- Floor for the electrical and welding units behind a travelling robot's column.
- Datum: the column's axis; y runs backward.
- It rests on two channels, 50 mm wide, with outer faces at x = ±445, and is welded to them. They end at y = 1,700.
- M8 screws from below hold:
  - power source, 72 kg, centre (−275, 990), body 340 × 660, holes 210 × 530 mm apart;
  - cabinet, 91 kg, centre (−155, 1,620), body 580 × 560, holes 450 × 430;
  - wire spool, 19 kg, centre (300, 850), foot 200 × 300, holes 70 × 170.
- Keep within y = 400 to 2,150.
- It brakes sideways at up to 4.4 m/s². Dust and spatter.
- 60 a year.

The cabinet decides this part: its rear feet stand at y = 1,835, which is 135 mm beyond the channels. A flat sheet would droop there. I fold a 50 mm lip down along each long side, so two deep edges carry the overhang.

The shelf is one sheet of 5 mm S235, laser-cut with its twelve 9 mm holes and bent twice. It measures 920 × 1,310 mm, from y = 640 to 1,950, which takes in all three units. The lips pass 10 mm outside the channels.

Between the channels the sheet works as a plate. Half of the cabinet's weight, 450 N, stands near mid-span. If 600 mm of sheet shares it, the sag is 3 to 4 mm. Braking pushes the cabinet sideways with 400 N, about 475 mm up; over feet 450 mm apart, that tips 420 N more onto the same side. The sag then reaches 6 to 8 mm, and the stress in the sheet about 70 MPa. I accept that, since nothing on the shelf needs to be accurately placed, and the cabinet's own frame will reduce it.

CAD program (FreeCAD, mm):

```python
"""Shelf, drawn upside down: its top face is z = 0 and the lips point up. The origin is the sheet's middle, at the brief's y = 1,295, and y runs forward."""

import math
import FreeCAD as App
import Part
from FreeCAD import Vector

SIDES = (-1, 1)
CLEAR = {3: 3.4, 4: 4.5, 5: 5.5, 6: 6.6, 8: 9, 10: 11, 12: 13.5, 16: 17.5}
SHELF_T, SHELF_Y, SHELF_LIP, SHELF_W = 5, (640, 1950), 50, 920
SOURCE_AT = (-275, 990)
SOURCE_SIZE = (340, 660, 520)
CABINET_AT, CABINET_SIZE = (-155, 1620), (580, 560, 950)
SPOOL_AT = (300, 850)
SPOOL_FOOT = (200, 300, 16)


def floor_screws(size, at=(0, 0)):
    return [(at[0] + a * (size[0] - 130) / 2, at[1] + b * (size[1] - 130) / 2) for a in SIDES for b in SIDES]


SHELF_SCREWS = floor_screws(SOURCE_SIZE, SOURCE_AT) + floor_screws(CABINET_SIZE, CABINET_AT) + floor_screws(SPOOL_FOOT, SPOOL_AT)
SHELF_BASE, SHELF_MIDDLE = (SHELF_W - 4 * SHELF_T, SHELF_Y[1] - SHELF_Y[0]), sum(SHELF_Y) / 2


def make_shelf():
    x, y = SHELF_BASE[0] / 2, SHELF_BASE[1] / 2
    bend = 2 * SHELF_T  # height of the bend's axis, and its outer radius

    def point(px, pz):
        return Vector(px, -y, pz)

    def line(start, end):
        return Part.LineSegment(point(*start), point(*end)).toShape()

    def arc(side, radius):
        """The quarter bend between the base and the lip on that side."""
        d = radius * math.sqrt(0.5)
        return Part.Arc(point(side * x, bend - radius),
                        point(side * (x + d), bend - d),
                        point(side * (x + radius), bend)).toShape()

    outer, inner = x + bend, x + bend - SHELF_T
    profile = Part.Wire([
        line((-x, 0), (x, 0)),
        arc(1, bend),
        line((outer, bend), (outer, SHELF_LIP)),
        line((outer, SHELF_LIP), (inner, SHELF_LIP)),
        line((inner, SHELF_LIP), (inner, bend)),
        arc(1, bend - SHELF_T),
        line((x, SHELF_T), (-x, SHELF_T)),
        arc(-1, bend - SHELF_T),
        line((-inner, bend), (-inner, SHELF_LIP)),
        line((-inner, SHELF_LIP), (-outer, SHELF_LIP)),
        line((-outer, SHELF_LIP), (-outer, bend)),
        arc(-1, bend),
    ])
    sheet = Part.Face(profile).extrude(Vector(0, SHELF_BASE[1], 0))
    holes = [Part.makeCylinder(CLEAR[8] / 2, SHELF_T + 2, Vector(px, SHELF_MIDDLE - py, -1)) for px, py in SHELF_SCREWS]
    return sheet.cut(holes)


result = make_shelf()
Part.show(result)
```
